At the upper end of a robot's upper arm, the tube meets the elbow joint's housing. One piece links them.

Requirements, measured from the housing's mounting face:
- Face: ten M5 threads on a 70 mm circle at 30, 60, 90, 120, 153, 210, 240, 270, 300 and 330°; centring rim 83 mm inside, 88 mm outside, 5.5 mm high; a radial M3 locating tip at 0°, 2.5 mm up.
- Tube: aluminium, its end turned to 74.9 mm for 28.5 mm and standing at 22 mm. It is already fixed in this piece when the joint is fitted.
- An elastic band, 6.8 mm wide, can close any opening between 5.5 and 12.3 mm. It sits on 83 mm.
- Wires and their tie mount need a 40 mm way.
- Load: 280 N m, bending or twisting.
- Made 500 times a year; the joint must come off on site.

The tube is wider than the screw circle, so no key reaches the screws from above. They have to be tightened from the side. The collar therefore starts with a 6.5 mm flange and a 5 mm gap for a thin spanner. Ten keyholes let the hexagon heads through 10 mm eyes, and a 13° turn locks them in 5.5 mm slots. At 6 kN each, the screws hold 10 × 6,000 × 0.15 × 0.035 = 315 N m by friction.

The washers press on the slots' edges with about 210 MPa, so the metal is 7075 and not 6061, which yields near 275 MPa.

Under the gap the neck is 59 mm outside and 47 mm inside, which lets the wires through. At 280 N m it sees 280,000 / 12,040 = 23 MPa.

Above it the body widens to 88 mm round a socket 28 mm deep, where the tube is bonded and pinned. All of this is turned; only the keyholes are milled, and the pin and locating holes drilled.

CAD program (CadQuery, mm):

```python
"""Elbow collar."""

from math import cos, hypot, radians, sin
import cadquery as cq

CLEAR = {2: 2.4, 2.5: 2.9, 3: 3.4, 4: 4.5, 5: 5.5, 6: 6.6, 8: 9, 10: 11}
SPIGOT = 0.05
LEAD = 0.5  # lead-in chamfers
POINT = 0.3  # a drill's point, in diameters
FLANGE = 6.5
BAND_SEAT = 0.8
SEAM_GAP = 0.3
BOLT_ANGLES = (30, 60, 90, 120, 153, 210, 240, 270, 300, 330)  # one stands out of step, so that a flange goes on one way only
CLOCK_Z = 2.5
CLOCK_BORE = (3.3, 3.5)  # a keyhole flange takes the tip in a blind hole, which leaves its face and the band's seat whole

ARM_FACE = dict(r=44, spigot=41.5, bolts=35, neck=29.5, gap=5, screw=5, eye=10, twist=13)
UPPER_TUBE = dict(seat=37.5, grip=28, pins=22)
TOP_COLLAR_FLOOR = 22
NECK_WALL = 6
TUBE_PIN = 4
GRIP = -0.02


def polar(r, angle):
    return r * cos(radians(angle)), r * sin(radians(angle))


def chamfered(profile):
    """Corners (r, z); a third number is that corner's chamfer."""
    out = []
    for before, (r, z, *size), after in zip(profile[-1:] + profile, profile, profile[1:] + profile[:1]):
        for a, b, *_ in (before, after) if size else ():
            share = size[0] / hypot(a - r, b - z)
            out.append((r + (a - r) * share, z + (b - z) * share))
        if not size:
            out.append((r, z))
    return out


def spool(f):
    """The outside of a keyhole flange: the flange, the spanner's gap and the band's lip."""
    r = f["spigot"] - SPIGOT
    return [(r, 0, LEAD), (r, FLANGE), (f["neck"], FLANGE), (f["neck"], FLANGE + f["gap"]), (r, FLANGE + f["gap"])]


def keyhole(f):
    """A slot from angle 0 to the twist, with the eye at its far end."""
    half = f["twist"] / 2
    chord = 2 * f["bolts"] * sin(radians(half))
    width = CLEAR[f["screw"]]
    return (
        cq.Workplane("XY")
        .moveTo(*polar(f["bolts"] * cos(radians(half)), half))
        .slot2D(chord + width, width, 90 + half)
        .extrude(FLANGE)
        .moveTo(*polar(f["bolts"], f["twist"]))
        .circle(f["eye"] / 2)
        .extrude(FLANGE)
    )


def clock_bore(f):
    r = f["spigot"] - SPIGOT
    d, depth = CLOCK_BORE
    return (
        cq.Workplane("XY", origin=(0, 0, CLOCK_Z))
        .polyline([(r, 0), (r, d / 2), (r - depth, d / 2), (r - depth - POINT * d, 0)])
        .close()
        .revolve(360, (0, 0, 0), (1, 0, 0))
    )


def tube_socket(tube, floor, bore):
    return [(tube["seat"], floor + tube["grip"], LEAD), (tube["seat"], floor), (bore, floor, LEAD), (bore, 0, 1)]


def tube_end_profile(f, tube, floor):
    seam = FLANGE + f["gap"] + BAND_SEAT + SEAM_GAP
    return [*spool(f), (f["spigot"] - SPIGOT, seam), (f["r"], seam, 0.3), (f["r"], floor + tube["grip"], 2),
            *tube_socket(tube, floor, f["neck"] - NECK_WALL)]


f = ARM_FACE
tube = UPPER_TUBE
floor = TOP_COLLAR_FLOOR

part = (
    cq.Workplane("XZ")
    .polyline(chamfered(tube_end_profile(f, tube, floor)))
    .close()
    .revolve(360, (0, 0, 0), (0, 1, 0))
)

slot = keyhole(f)
for a in BOLT_ANGLES:
    part = part.cut(slot.rotate((0, 0, 0), (0, 0, 1), a))
part = part.cut(clock_bore(f))

tube_pins = (
    cq.Workplane("XZ", origin=(0, 0, floor + tube["pins"]))
    .circle((TUBE_PIN + GRIP) / 2)
    .extrude(f["r"], both=True)
)

result = part.cut(tube_pins)
```
